Rain must not get in under the control panel of an outdoor machine. The panel is a 2 mm steel plate, 330 x 64 mm with 5 mm corners, lying on a sloping steel housing. Below it the housing has an opening of 280 x 42 mm with 6 mm corners, centred on the panel.

Four M4 screws hold the panel, at 154 mm to each side of its centre and 22 mm above and below. Around each screw lies a steel washer, 12 mm across and 1.6 thick, which keeps panel and housing exactly 1.6 mm apart. Design the seal for that gap. It sees sun, rain, dust and some engine heat, and is taken off for service now and then. We build 300 machines a year.

The washers fix the gap, so the seal only has to be soft and a little thicker than 1.6 mm. I use closed-cell EPDM foam, which takes up no water and stands weather. At 2.2 mm free thickness it is squeezed by 0.6 mm, or 27%: enough to follow a slightly wavy sheet.

A plain 2 mm panel is too limp for this seal, and rain can get in at the middle of its long sides. The washers hold the gap only at the screws, which stand 308 mm apart. Foam squeezed this far pushes with about 0.035 N/mm², or 0.77 N per mm of length over both long bands. That would bow a flat 2 mm plate by 10 mm, so the panel lifts until the 0.6 mm of squeeze is all but gone. So I ask the panel's designer for two steel flats, 15 x 3 mm and 270 mm long, stitch-welded on edge to the panel's underside, 18 mm above and below its centre, with the stitches on their inner sides only; the panel is set flat again after welding. They reach down through the opening and cut the bow to about 0.1 mm, which leaves 0.5 mm of squeeze. The gasket's window leaves 1.5 mm of room between each flat and the foam, too little for a weld on that side. The seal relies on these flats: the gasket must not be fitted under a panel without them.

The outline follows the panel and the window follows the opening, which leaves a band 11 mm wide along the long sides and 25 mm at the ends. The holes are 12.4 mm, so the washers sit inside them directly on the housing and the foam never carries the screws' clamping force. All edges are plain cuts through one sheet, so a simple steel-rule die makes the piece in one stroke.

The model, in CadQuery:

```python
"""Panel gasket."""

import cadquery as cq

SIDES = (-1, 1)  # left, right; the right side mirrors the left


def corners_of(half_x, half_y):
    return [(i * half_x, j * half_y) for i in SIDES for j in SIDES]


GASKET_T = 2.2
GASKET_HOLE = 12.4
PANEL_SIZE = (330, 64)
PANEL_R = 5
PANEL_OPENING = (280, 42)
OPENING_R = 6
PANEL_SCREWS = corners_of(154, 22)

opening = (
    cq.Workplane("XY")
    .rect(*PANEL_OPENING)
    .extrude(GASKET_T)
    .edges("|Z")
    .fillet(OPENING_R)
)

gasket = (
    cq.Workplane("XY")
    .rect(*PANEL_SIZE)
    .extrude(GASKET_T)
    .edges("|Z")
    .fillet(PANEL_R)
    .cut(opening)
    .cut(
        cq.Workplane("XY")
        .pushPoints(PANEL_SCREWS)
        .circle(GASKET_HOLE / 2)
        .extrude(GASKET_T)
    )
)

result = gasket
```
